This part carries one pivot of a log grapple's jaw in the frame's 15 mm structural-steel side plate. Measured along the pivot from one face of that plate, the jaw's two faces stand at +54 and −26 mm, and each needs 3 mm of side room. Inside go a hardened bush, 80 mm outside and 64 mm long, and a 4 mm thick dirt seal in a 5 mm deep seat at each end. The bush takes its grease through a 6 mm wide groove centred at +14 mm, from a G1/8 nipple under a guard 50 mm wide and 43 mm long. The pin presses with about 200 kN in an even grip and an estimated 450 kN when a log wedges against one jaw. A brace against tilting is welded to the boss's long side: a 15 mm rib on two of a frame's four bosses, the 15 mm plate across the frame's underside on the other two. The pivots of a frame must line up after it is welded. 1,200 are needed a year.

The jaw faces less the side room fix the length at 74 mm, 51 mm of it on one side of the plate. I turn the boss from S355 tube, which welds to the plate, and finish the 80 mm bore in line with its partner once the frame is welded.

The outside is 120 mm. If the plate's edge took the whole 450 kN, it would see 450,000 / (120 × 15) = 250 MPa, below yield. That is the push alone. The bush's middle lies 14 + 7.5 = 21.5 mm from the plate's, so the force also tilts the boss with 450 × 0.0215 = 9.7 kNm. On the edge alone that would add 6 × 9,700,000 / (120 × 15²), about 2,150 MPa, far above yield. The welds and the brace on the long side must take the tilting, and their stress is still to be worked out. A flared shoulder, 132 mm across, rests on the plate's face and sets the depth without a gauge.

The long side has a flat 54 mm from the axis. It is 52 mm wide, enough for the guard, and leaves 14 mm of wall for the nipple's thread. The nipple hole lies at +18 mm and overlaps the bush's groove.

CAD program (CadQuery, mm):

```python
"""Frame boss. z = 0 is the end that stands 51 mm out of the side plate.

The plate's face from which the brief measures lies at z = 51; the brief's plus side runs toward z = 0.
"""

import cadquery as cq

PIVOT_D = 70
BUSH_WALL = 5
LEAD_IN = 1
FRAME_T = 15
BOSS_D, BOSS_LONG, BOSS_SHORT, BOSS_FLAT, BOSS_NIPPLE = 120, 51, 8, 54, 33
BOSS_L, BOSS_FLAT_L = BOSS_LONG + FRAME_T + BOSS_SHORT, BOSS_LONG - 2
BOSS_FOOT = 6
NIPPLE_D = 9.73

BOSS_R = BOSS_D / 2
BORE_R = PIVOT_D / 2 + BUSH_WALL

boss = (
    cq.Workplane("XZ")
    .polyline([
        (BORE_R + LEAD_IN, 0),
        (BOSS_R - LEAD_IN, 0),
        (BOSS_R, LEAD_IN),
        (BOSS_R, BOSS_LONG - BOSS_FOOT - 1),
        (BOSS_R + BOSS_FOOT, BOSS_LONG - 1),
        (BOSS_R + BOSS_FOOT, BOSS_LONG),
        (BOSS_R, BOSS_LONG),
        (BOSS_R, BOSS_L - LEAD_IN),
        (BOSS_R - LEAD_IN, BOSS_L),
        (BORE_R + LEAD_IN, BOSS_L),
        (BORE_R, BOSS_L - LEAD_IN),
        (BORE_R, LEAD_IN),
    ])
    .close()
    .revolve(360, (0, 0), (0, 1))
)

flat = (
    cq.Workplane("XY")
    .box(BOSS_D, BOSS_D, BOSS_FLAT_L, centered=(True, False, False))
    .translate((0, BOSS_FLAT, 0))
)
nipple = (
    cq.Workplane("XZ", origin=(0, BOSS_R, BOSS_NIPPLE))
    .circle(NIPPLE_D / 2)
    .extrude(BOSS_R)
)

result = boss.cut(flat).cut(nipple)
```
